The control box of a workshop cart needs a bottom, 60 a year. The box's back and two ends are one folded sheet, 600 mm long outside, with outer bend radii of 4.6 mm; this sheet stands on the bottom. A flat front plate closes the box 272.7 mm before the back's outer face, and the bottom butts against it. All joints are welded.

Measured from the back's outer face and from the middle of the length, a 12 mm post stands on the bottom at 241.5 mm, 10.7 mm toward the hinge end. It holds a 6 mm pin that stops the door's stay, and this pin can be pressed in only from below, once the door hangs. Water that condenses inside must get out, away from the door and its wires. The box hangs from above, so the bottom carries only the pull of a door opened by hand.

With the box hung from its top, the bottom can be plain sheet: S235, 2.28 mm thick, which welds well to thin walls. It is laser-cut flat, with no folds.

Its outline of 600 × 272.7 mm follows the outside of the folded walls. The two rear corners are rounded to 4.6 mm like the bends above them, so the weld runs round them without a step. The front corners stay square, where the front plate closes them.

There are two holes. One of 6.6 mm lies under the stay's post, so the 6 mm pin passes freely and grips only in the post. The other is a 4 mm drain. It lies 20 mm from the back and 25 mm from the end opposite the hinges, far from the door's wires. The piece is painted with the box after welding, so the cut edges are covered too.

CAD program (build123d, mm):

```python
"""Box floor. The back's outer face is x = 0, and the front lies toward -x.
The middle of the length is y = -35, and the hinge end lies toward -y. The underside is z = 0."""

from build123d import *

BOX_T = 2.28
CLEAR = {3: 3.4, 4: 4.5, 5: 5.5, 6: 6.6, 8: 9, 10: 11, 12: 13.5, 16: 17.5}  # clearance holes
BOX_X = (-1065, -790)
BOX_Y = (-335, 265)
BOX_DEEP = BOX_X[1] - BOX_X[0] - BOX_T
DOOR_Y = (-305, 232)
DOOR_GAP = 1.5
WEEP = (4, -20, 240)
STAY_PIVOT = (16, 150)
STAY_PIN = (36, 260)
STAY_PIN_D = 6
HINGE_K = 5.0  # knuckle diameter


def span(a0, a1, b0, b1, r=0):
    """A rectangle between two pairs of coordinates."""
    with BuildSketch() as area:
        with Locations(((a0 + a1) / 2, (b0 + b1) / 2)):
            RectangleRounded(a1 - a0, b1 - b0, r) if r else Rectangle(a1 - a0, b1 - b0)
    return area.sketch


def circles(d, spots):
    with BuildSketch() as holes:
        with Locations(*spots):
            Circle(d / 2)
    return holes.sketch


def make_box_lid():
    with BuildPart() as lid:
        with BuildSketch() as outline:
            add(span(-BOX_DEEP, 0, *BOX_Y))
            fillet(outline.vertices().group_by(Axis.X)[-1], 2 * BOX_T)
        extrude(amount=BOX_T)
    return lid.part


HINGE_Y = DOOR_Y[0] - DOOR_GAP / 2
HINGE_X = BOX_X[0] - HINGE_K / 2
STAY_SCREW_AT, STAY_PIN_AT = (Vector(HINGE_X, HINGE_Y) + Vector(spot) for spot in (STAY_PIVOT, STAY_PIN))
FLOOR_HOLES = [(WEEP[0], WEEP[1:]), (CLEAR[STAY_PIN_D], (STAY_PIN_AT.X - BOX_X[1], STAY_PIN_AT.Y))]

with BuildPart() as floor:
    add(make_box_lid())
    for d, spot in FLOOR_HOLES:
        extrude(circles(d, [spot]), amount=BOX_T, mode=Mode.SUBTRACT)

result = floor.part
```
